A reducer at a robot's shoulder turns this crank, which drives the forearm through a link. Depths run from the reducer's flange face toward the robot's middle.

- Reducer: flange 335 mm, spigot 280 × 18 mm, twenty M12 on 310 mm; behind the spigot its body is 264 mm across and 84 mm deep.
- Link pin: parallel to the axis, 570 mm away. The link's eye is 68 mm wide, its middle 125 mm deep. The 60 mm pin has its flange seat 75 mm before that middle, with eight M8 on 86 mm; its far end lies 65 mm beyond.
- Within 200 mm of the axis, another arm begins at 108 mm depth.
- End stop: a face square to the crank's length, 8 mm beyond the axis, meets a 46 mm buffer 200 mm above the axis at 67 mm depth, then an anvil at depths under 38 mm.
- Torque 12,200 N m; link force up to 88 kN, at 14° to the crank.
- 500 a year.

Reducer and link lie in different planes, so the crank has to step sideways between a wide drum and a narrow fork. That shape suits a sand casting with cores, and 500 a year pays for the pattern. Ductile iron takes the shock of the end stop.

The drum is 336 mm across at the flange, enough for the M12 threads. Behind the reducer it closes with an 11 mm wall, from 89 to 100 mm depth. That leaves 5 mm to the reducer and 8 mm to the neighbouring arm.

The fork's gap is 76 mm, so the link's eye has 4 mm on each side. Its cheeks are 37 and 27 mm thick, bored 60 mm in line, and hold the pin at both ends. Between drum and fork, the arm has a pocket with a 16 mm rib across it.

For the stop, a lug rises from the drum to 224 mm from the axis. It is 80 mm wide, so buffer and anvil both meet it.

The model, in FreeCAD:

```python
"""Crank, drawn about the reducer's axis: x to the link pin, z up, y across from the robot's middle (left is negative).

The reducer's flange face lies at y = -170, so a depth is y + 170.
"""

import math
import FreeCAD as App
import Part
from FreeCAD import Vector

CRANK = 570
FOREARM_Y = -45
DRAFT = 1.2
SLOPE = math.tan(math.radians(DRAFT))
LEAD_IN = 0.8
MILLED_PLAY = 0.16
PITCH = {4: 0.7, 5: 0.8, 6: 1, 8: 1.25, 10: 1.5, 12: 1.75, 16: 2, 20: 2.5}
THREAD, RUN_OUT = {5: 12, 6: 14, 8: 20, 10: 23, 12: 27, 16: 30, 20: 30}, 2  # depth of a blind thread; its hole is so many pitches deeper

# Two-stage cycloidal reducer; heights are from the carrier's face
REDUCER_FLANGE = 33
REDUCER_PILOT, REDUCER_PILOT_LENGTH = 280, 18
CASE_SCREWS = (12, 310, 20)  # size, pitch circle, count
CARRIER_Y = 203
CRANK_HUB, CRANK_HUB_Y = 340, -70
CRANK_LUG, CRANK_LUG_Y = (-8, 224), -160  # x of its face, and z of its tip; its left side

# A flanged pin through a fork; distances are from the middle of the eye
SEAL_BORE = 60
CLEVIS_GAP, CLEVIS_LEFT, CLEVIS_RIGHT = 38, 75, 65
CLEVIS_FLANGE = 108
CLEVIS_SCREWS = (8, 86, 8)  # size, pitch circle, count


def polar(radius, angle):
    return radius * math.cos(math.radians(angle)), radius * math.sin(math.radians(angle))


def left(y, x=0, z=0):
    """A place on a cross axis that faces left."""
    return App.Placement(Vector(x, y, z), App.Rotation(Vector(1, 0, 0), 90))


def right(y, x=0, z=0):
    return App.Placement(Vector(x, y, z), App.Rotation(Vector(1, 0, 0), -90))


def placed(shape, place):
    return shape.transformed(place.toMatrix())


def around(screws, place):
    size, circle, count = screws
    return [place * App.Placement(Vector(*polar(circle / 2, 360 * k / count), 0), App.Rotation()) for k in range(count)]


class Round(tuple):
    """A circle (x, y, radius) that an outline wraps: on its left if the radius is positive."""


def inward(way):
    return Vector(-way.y, way.x, 0)


def outline(*items):
    """The turns between an outline's straights, anticlockwise through corners (x, y, radius) and round each Round.

    Each turn is its start, the way in, its end and the way out.
    """
    wraps = [i[2] if isinstance(i, Round) else 0 for i in items]
    centres, ways = [Vector(i[0], i[1], 0) for i in items], []
    for k in range(len(items)):
        step = centres[k] - centres[k - 1]
        lean = -math.degrees(math.asin((wraps[k] - wraps[k - 1]) / step.Length))
        ways.append(App.Rotation(Vector(0, 0, 1), lean).multVec(step * (1 / step.Length)))
    turns = []
    for item, centre, wrap, way_in, way_out in zip(items, centres, wraps, ways, ways[1:] + ways[:1]):
        if wrap:
            start, end = centre - inward(way_in) * wrap, centre - inward(way_out) * wrap
        else:
            back = (item[2] if len(item) > 2 else 0) * math.tan(way_in.getAngle(way_out) / 2)
            start, end = centre - way_in * back, centre + way_out * back
        turns.append((start, way_in, end, way_out))
    return turns


def drawn(turns, z, inset=0):
    """An outline's wire at a height; only an outline without sharp corners can be inset."""
    up = Vector(0, 0, z)
    ends = [(start + inward(way_in) * inset + up, end + inward(way_out) * inset + up)
            for start, way_in, end, way_out in turns]
    edges = []
    for k, (start, end) in enumerate(ends):
        edges.append(Part.LineSegment(ends[k - 1][1], start).toShape())
        chord = end - start
        if chord.Length > 1e-6:
            half_way = turns[k][1] + chord * (1 / chord.Length)
            middle = start + half_way * (chord.Length / half_way.Length ** 2)
            edges.append(Part.Arc(start, middle, end).toShape())
    return Part.Wire(edges)


def prism(side, z0, z1, edge=0):
    """An outline drawn out from z0 to z1, with draft, and its far edge rounded."""
    body = Part.makeLoft([drawn(side, z0), drawn(side, z1, abs(z1 - z0) * SLOPE)], True, True)
    if edge:
        body = body.makeFillet(edge, [e for e in body.Edges if abs(e.CenterOfMass.z - z1) < 1e-3])
    return body


def slab(side, y0, y1, parting, edge=0):
    """A side outline (x, z) between two cross positions, drafted both ways from the parting."""
    halves = [placed(prism(side, -parting, -y, edge), left(0)) for y in (y0, y1)]
    return halves[0].fuse(halves[1]).removeSplitter()


def sculpt(side, plan, y0, y1, parting, edge):
    """A link's body: what lies within its drafted side outline (x, z) and its plan (length, y), with the long edges rounded."""
    block = Part.Face(drawn(plan, -CRANK)).extrude(Vector(0, 0, 2 * CRANK))
    body = slab(side, y0 - 1, y1 + 1, parting).common(block).removeSplitter()
    flanks = []
    for f in body.Faces:
        u0, u1, v0, v1 = f.ParameterRange
        if abs(f.normalAt((u0 + u1) / 2, (v0 + v1) / 2).y) > 0.3:
            flanks += f.Edges
    return body.makeFillet(edge, [e for e in flanks if sum(e.isSame(other) for other in flanks) == 1])


def boss(diameter, y0, y1, at=(0, 0), edge=0):
    """A drafted round boss on a cross axis, that grows from y0 and has its diameter at y1."""
    height = abs(y1 - y0)
    body = Part.makeCone(diameter / 2 + height * SLOPE, diameter / 2, height,
                         Vector(at[0], y0, at[1]), Vector(0, y1 - y0, 0))
    if edge:
        body = body.makeFillet(edge, [e for e in body.Edges if abs(e.CenterOfMass.y - y1) < 1e-3])
    return body


def turned(*points):
    """A round piece about z, from half its section through (radius, z)."""
    corners = [Vector(p[0], 0, p[1]) for k, p in enumerate(points) if p != points[k - 1]]
    face = Part.Face(Part.makePolygon(corners + corners[:1]))
    return face.revolve(Vector(0, 0, 0), Vector(0, 0, 1), 360)


def bored(*steps, lead=LEAD_IN):
    """A bore below z = 0, in steps of (diameter, depth), with a lead-in."""
    points, top = [(0, 0), (steps[0][0] / 2 + lead, 0)], lead
    for diameter, depth in steps:
        points += [(diameter / 2, -top), (diameter / 2, -depth)]
        top = depth
    return turned(*points, (0, -top))


def tapped(size):
    """A thread below z = 0, and its drilled hole."""
    depth = THREAD[size]
    return bored((size, depth), (size - PITCH[size], depth + RUN_OUT * PITCH[size]), lead=0)


PIN, CRANK_PARTING = (CRANK, 0), -80
CRANK_SEAT = REDUCER_FLANGE - CARRIER_Y


def crank_side():
    return outline(Round((0, 0, 160)), (430, -122, 300), Round((*PIN, 60)), (470, 45, 60), (370, -12, 120), (200, 5, 100))


def reducer_seat(place):
    thread = tapped(CASE_SCREWS[0])
    seat = bored((REDUCER_PILOT + MILLED_PLAY, REDUCER_PILOT_LENGTH + 2))
    return [placed(seat, place)] + [placed(thread, p) for p in around(CASE_SCREWS, place)]


def clevis_bosses(y, at):
    return [boss(CLEVIS_FLANGE, y - CLEVIS_GAP - 5, y - CLEVIS_LEFT, at),
            boss(CLEVIS_FLANGE - 20, y + CLEVIS_GAP + 5, y + CLEVIS_RIGHT, at)]


def clevis_bores(y, at):
    face = left(y - CLEVIS_LEFT, *at)
    thread = tapped(CLEVIS_SCREWS[0])
    return [placed(bored((SEAL_BORE, CLEVIS_LEFT)), face),
            placed(bored((SEAL_BORE, CLEVIS_RIGHT)), right(y + CLEVIS_RIGHT, *at))
            ] + [placed(thread, p) for p in around(CLEVIS_SCREWS, face)]


def crank_form():
    plan = outline((-200, -158), (230, -158, 200), (450, -116, 200), (700, -116), (700, 16), (450, 16, 60), (320, CRANK_HUB_Y - 4, 80), (-200, CRANK_HUB_Y - 4))
    face, tip = CRANK_LUG
    body = sculpt(crank_side(), plan, -158, 16, CRANK_PARTING, 5)
    hub = [boss(CRANK_HUB - 4, CRANK_PARTING, CRANK_SEAT), boss(CRANK_HUB - 1, CRANK_PARTING, CRANK_HUB_Y, edge=5)]
    # lug on the hub; its lower corners lie within the hub
    lug = prism(outline((face, 158, 5), (92, 132, 5), (26, tip, 8), (face, tip, 6)), -CRANK_PARTING, -CRANK_LUG_Y, 3)
    return body.multiFuse(hub + clevis_bosses(FOREARM_Y, PIN) + [placed(lug, left(0))]).removeSplitter()


def crank_core(core_print=5):
    room = REDUCER_PILOT / 2 - 1
    gap = outline((500, -170, 10), (690, -170, 10), (690, 120, 10), (400, 120, 10), (420, 10, 10), (500, -25, 30))
    fork = slab(gap, FOREARM_Y - CLEVIS_GAP, FOREARM_Y + CLEVIS_GAP, CRANK_PARTING, 2)
    pocket = slab(outline((112, -131, 10), (450, -94, 22), (450, -26, 16), (370, -34, 60), (176, -18, 12), (160, -80, 120)), -104, 24, CRANK_PARTING, 6)
    pocket = pocket.cut(Part.makeBox(16, CRANK_HUB_Y - 4 + 110, 140, Vector(268, -110, -140)))  # rib across the pocket
    # the reducer's room, wider behind its pilot
    mouth = boss(REDUCER_PILOT - 11, CRANK_SEAT - core_print, CRANK_SEAT + 30)
    front, back = CRANK_SEAT + 20, CRANK_HUB_Y - 11
    wide = turned((0, front), (room - 2, front), (room, front + 2), (room, back - 4), (room - 4, back), (0, back))
    return pocket.multiFuse([fork, mouth, placed(wide, right(0))]).removeSplitter()


crank = crank_form().cut(crank_core())
crank = crank.cut(reducer_seat(left(CRANK_SEAT)))
crank = crank.cut(clevis_bores(FOREARM_Y, PIN))

result = crank.removeSplitter()
Part.show(result)
```
